Users fill the small water tank of a mop robot through a neck at the bottom of a finger notch, and we need its stopper. The neck is 9.1 mm in bore at its mouth and 9 mm at its lower end, 11.3 mm outside and 4.6 mm deep. A strainer's rim fills the lowest 0.4 mm.

Measured from the neck's centre, the notch's walls are 8 mm away on one side, 14 mm on the other and 6 mm at the back, and the robot's surface lies 6.5 mm above the neck. In front lies the robot's carrying handle, 6 mm away when folded; swung up, it leaves that side open. A wet finger must be able to pull the stopper out. It should hold water when the robot is carried and tilted, but a pump draws up to 60 ml a minute from the tank and must not suck it shut. Water and detergent only; 100,000 a year.

Silicone seals by its own squeeze, so no thread or separate ring is needed, and it stays soft through years of wetting. It is pressed in a closed mould.

The barrel is 9.6 mm across in the 9.1 mm neck. It is hollow from below, with a wall under 2 mm, so it gives way under a finger's push and then presses outward. The lower end tapers to 8.4 mm to find the hole. It stops 3.6 mm down, 0.6 mm above the strainer. A flange of 11.4 mm covers the neck and sets the depth.

The notch has its room on one side, so the pull tab goes that way. It is 6.5 mm wide, reaches 13 mm from the centre and rises to 4.6 mm, where a finger gets under it, yet stays below the robot's surface.

A 1 mm hole through the top lets air in as the pump draws. If the robot is turned right over, a few drops can escape there; I accept that.

The part in FreeCAD (millimetres):

```python
"""Filler plug."""

import math
import FreeCAD as App
import Part
from FreeCAD import Vector

CHANNEL_Z = 57
TANK_TOP = 52.4
NECK_D = 11.4
NECK_BORE = 9
PULL_TAB_L, PULL_TAB_W, PULL_TAB_RISE = 13, 6.5, 3.4


def outline(points):
    """A closed face through the (x, z) points; a third number rounds that corner."""
    corners = [Vector(p[0], 0, p[1]) for p in points]
    path = []
    for i, p in enumerate(points):
        corner = corners[i]
        if len(p) == 2:
            path.append([corner])
            continue
        radius = p[2]
        back = (corners[i - 1] - corner).normalize()
        ahead = (corners[(i + 1) % len(corners)] - corner).normalize()
        half = back.getAngle(ahead) / 2
        setback = radius / math.tan(half)
        middle = corner + (back + ahead).normalize() * (radius / math.sin(half) - radius)
        path.append([corner + back * setback, middle, corner + ahead * setback])
    edges = []
    for a, b in zip(path, path[1:] + path[:1]):
        if len(a) == 3:
            edges.append(Part.Arc(*a).toShape())
        edges.append(Part.LineSegment(a[-1], b[0]).toShape())
    return Part.Face(Part.Wire(edges))


def turned(section):
    """Revolves a section of (radius, height) points about z."""
    return outline(section).revolve(Vector(0, 0, 0), Vector(0, 0, 1), 360)


def fin(profile, thick):
    """An upright plate along x, from a profile of (x, z) points."""
    return outline(profile).translated(Vector(0, -thick / 2, 0)).extrude(Vector(0, thick, 0))


r, foot = NECK_BORE / 2, TANK_TOP + 1 - CHANNEL_Z
plug = turned([(r - 1.4, foot), (r - 0.3, foot), (r + 0.3, foot + 0.8), (r + 0.3, 0), (NECK_D / 2, 0), (NECK_D / 2, 1, 0.4),
               (0, 1), (0, -0.4), (r - 1.5, -0.4)])
tab = fin([(2, 0.1), (r, 0.1), (PULL_TAB_L, PULL_TAB_RISE), (PULL_TAB_L, PULL_TAB_RISE + 1.6, 0.6),  # pull tab, which stands up
           (PULL_TAB_L - 2, PULL_TAB_RISE + 0.5), (r - 0.3, 1.3), (2, 0.9)], PULL_TAB_W)
plug = plug.fuse(tab).removeSplitter()
plug = plug.cut(Part.makeCylinder(0.5, 1.4, Vector(-1, 0, -0.4)))  # vent

result = plug
Part.show(result)
```
